This is the top plate under the right-hand sliding table of a bench robot; 200 a year. It must lift off with its table for service. Datum: x from the machine's middle, y back from the base front, top at z = 110.

- Room: x = 42.5 to 342, y = 0 to 520. Crossbars at y = 9.5, 220 and 435 support it at z = 97.3.
- Crossbar M5 threads: (140, 9.5), (188, 9.5), (300, 220), (300, 435), (70, 435). Their 5 mm dowels: (164, 9.5), (164, 435).
- Slide bed on top, x = 121 to 207: M3 at x = 128.5 and 199.5, y = 30, 260, 450; 4 mm dowels at (199.5, 70), (199.5, 410).
- Motor underneath at (164, 485): 38.1 pilot, M4 on a 47.14 square.
- M4 for idler: x = 156.5, 171.5, y = 19, with a 4 mm pin between. M4 for shaft bearing: x = 158.5, 169.5, y = 511.
- Sensor: M3 at x = 160, 168, y = 76.7; lead at (164, 87.5).
- Hose chain M3: (300, 271); the chain, 16 mm wide, lies on the plate from there forward. Air unions M10×1: (318, 458), (318, 490).
- Rear panel: M4 at x = 100.

Moving load 13.5 kg; belt pull 200 N.

The levels of top and crossbars leave 12.7 mm. I fill it with 6061 plate, since nearly every neighbour screws into it. Over the 215 mm between crossbars, 13.5 kg bends it 132 × 215³ / (48 × 69 000 × 51 000) = 0.008 mm.

The outline is laser cut, 0.3 mm short at the front and the outer side and 0.2 mm short at the inner side, so the plate lifts out without jamming. The mill then makes the counterbores and the idler's pin hole, and a jig guides the tapping.

The five M5 heads sink 6 mm, because the slide bed lies over the two front ones and the hose chain over the one at (300, 220). To reach that one, the chain's M3 screw comes out first. The crossbar dowel holes are 5.02 mm, an easy fit for lifting off. On 5 m6 pins that leaves about 0.01 mm of play, less than separate milling may err over 425 mm, so these holes are drilled together with the crossbars', once the bars are bolted into the base, and those for the bed's pins together with the bed's; each is then reamed to its own size. The 4 mm pins for bed and idler are pressed into 3.98 mm holes and stay with the plate. The motor's pilot gets a 38.5 mm through hole, which also lets its shaft up to the belt. The rear edge has one M4 thread, 8 mm deep, at mid-thickness.

CAD program (CadQuery, mm):

```python
"""Right deck."""

import cadquery as cq


def pm(half, middle=0):
    """Two places, one to each side of a middle."""
    return (middle - half, middle + half)


PLATE_13 = 12.7
PITCH = {2.5: 0.45, 3: 0.5, 4: 0.7, 5: 0.8, 6: 1, 8: 1.25}
CLEARANCE = {2.5: 2.9, 3: 3.4, 4: 4.5, 5: 5.5, 6: 6.6, 8: 9}
COUNTERBORE = {3: 6.2, 4: 7.6, 5: 9.5, 6: 11}
BASE_HALF = 358
BASE_DEPTH = 520
DECK_Z = 110
SIDE_W = 16
DECK_HALF, DECK_SEAM, DECK_UNDER = BASE_HALF - SIDE_W, 42.5, DECK_Z - PLATE_13
BAR_W = 19.05
BARS_Y = (BAR_W / 2, 220, 435)
DECK_SCREW_INNER_X = 70
DECK_SCREW_SINK = 6
BULKHEAD_X, BULKHEADS_Y = 318, (458, 490)
REAR_SCREWS_X = (25, 100)
BULKHEAD_THREAD = (10, 1)
NEMA23_HOLES = 47.14 / 2
NEMA23_PILOT = 38.1
SENSOR_AHEAD = 27
SENSOR_HOLE_X = 4
SENSOR_HOLE_Y = 6.3
TENSION_SCREW_X = 7.5
TENSION_SCREW_Y = -24
STEADY_SCREW_X = 5.5
STEADY_SCREW_Y = 26
STATION_X, Y_TRAVEL, Y_MIDDLE, TABLE_Y = 164, 300, BASE_DEPTH / 2, 248
BED_SCREW_X = 35.5
BED_SCREWS_Y = (30, 260, 450)
BED_DOWELS_Y = (70, 410)
BED_ACCESS_X = 24
Y_MOTOR_Y = 485
Y_IDLER_Y = 43
Y_RANGE = (Y_MIDDLE - Y_TRAVEL / 2 - TABLE_Y, Y_MIDDLE + Y_TRAVEL / 2 - TABLE_Y)
Y_SENSOR_Y = TABLE_Y + Y_RANGE[0] - SENSOR_AHEAD
Y_CHAIN = (18, 16, 5, 5, 5, 4, 7)
Y_BEND_Y = 100
Y_CHAIN_X = 300
Y_ANCHOR_Y = Y_BEND_Y + (Y_CHAIN[3] + Y_CHAIN[4] - 0.5) * Y_CHAIN[0]
SENSOR_LEAD_Y = -4.5

# Places on the deck
DECK_SCREWS = [
    *((x, BARS_Y[0]) for x in pm(BED_ACCESS_X, STATION_X)),
    *((Y_CHAIN_X, y) for y in BARS_Y[1:]),
    (DECK_SCREW_INNER_X, BARS_Y[2]),
]
BULKHEADS = [(BULKHEAD_X, y) for y in BULKHEADS_Y]

# Places from the middle line of the Y module
DECK_DOWELS = [(0, y) for y in BARS_Y[::2]]
BED_DOWELS = [(BED_SCREW_X, y) for y in BED_DOWELS_Y]
JACK_PIN = (0, Y_IDLER_Y + TENSION_SCREW_Y)
MOTOR_HOLES = [(x, y) for x in pm(NEMA23_HOLES) for y in pm(NEMA23_HOLES, Y_MOTOR_Y)]
BED_HOLES = [(x, y) for x in pm(BED_SCREW_X) for y in BED_SCREWS_Y]
SENSOR_HOLES = [(x, Y_SENSOR_Y - SENSOR_HOLE_Y) for x in pm(SENSOR_HOLE_X)]
TENSION_HOLES = [(x, Y_IDLER_Y + TENSION_SCREW_Y) for x in pm(TENSION_SCREW_X)]
STEADY_HOLES = [(x, Y_MOTOR_Y + STEADY_SCREW_Y) for x in pm(STEADY_SCREW_X)]


def tapped(origin, m, depth):
    """Cutter for a blind thread along -y, with the core hole two pitches deeper."""
    core = m - PITCH[m]
    core_depth = depth + 2 * PITCH[m]
    return (
        cq.Workplane("XY", origin=origin)
        .polyline([
            (0, 0),
            (m / 2, 0),
            (m / 2, -depth),
            (core / 2, -depth),
            (core / 2, -core_depth),
            (0, -core_depth - 0.3 * core),
        ])
        .close()
        .revolve(360, (0, 0), (0, 1))
    )


def make_right_deck():
    """A deck section, which lifts off the electrics with its Y module."""
    deck = (
        cq.Workplane("XY", origin=(DECK_SEAM + 0.2, 0.3, DECK_UNDER))
        .box(DECK_HALF - 0.3 - (DECK_SEAM + 0.2), BASE_DEPTH - 0.3, PLATE_13, centered=False)
    )
    deck = (
        deck.faces(">Z").workplane(origin=(0, 0, DECK_Z))
        .pushPoints(DECK_SCREWS).cboreHole(CLEARANCE[5], COUNTERBORE[5], DECK_SCREW_SINK)
        .pushPoints([(Y_CHAIN_X, Y_ANCHOR_Y)]).hole(3)
        .pushPoints(BULKHEADS).hole(BULKHEAD_THREAD[0])
    )
    deck = (
        deck.faces(">Z").workplane(origin=(STATION_X, 0, DECK_Z))
        .pushPoints(DECK_DOWELS).hole(5.02)
        .pushPoints(BED_DOWELS + [JACK_PIN]).cskHole(3.98, 3.98 + 2 * 0.3, 90)
        .pushPoints([(0, Y_MOTOR_Y)]).hole(NEMA23_PILOT + 0.4)
        .pushPoints(MOTOR_HOLES).hole(4)
        .pushPoints(BED_HOLES + SENSOR_HOLES).hole(3)
        .pushPoints(TENSION_HOLES + STEADY_HOLES).hole(4)
        .pushPoints([(0, Y_SENSOR_Y - SENSOR_LEAD_Y)]).hole(7)
    )
    return deck.cut(tapped((REAR_SCREWS_X[1], BASE_DEPTH, DECK_Z - PLATE_13 / 2), 4, 8))


result = make_right_deck()
```
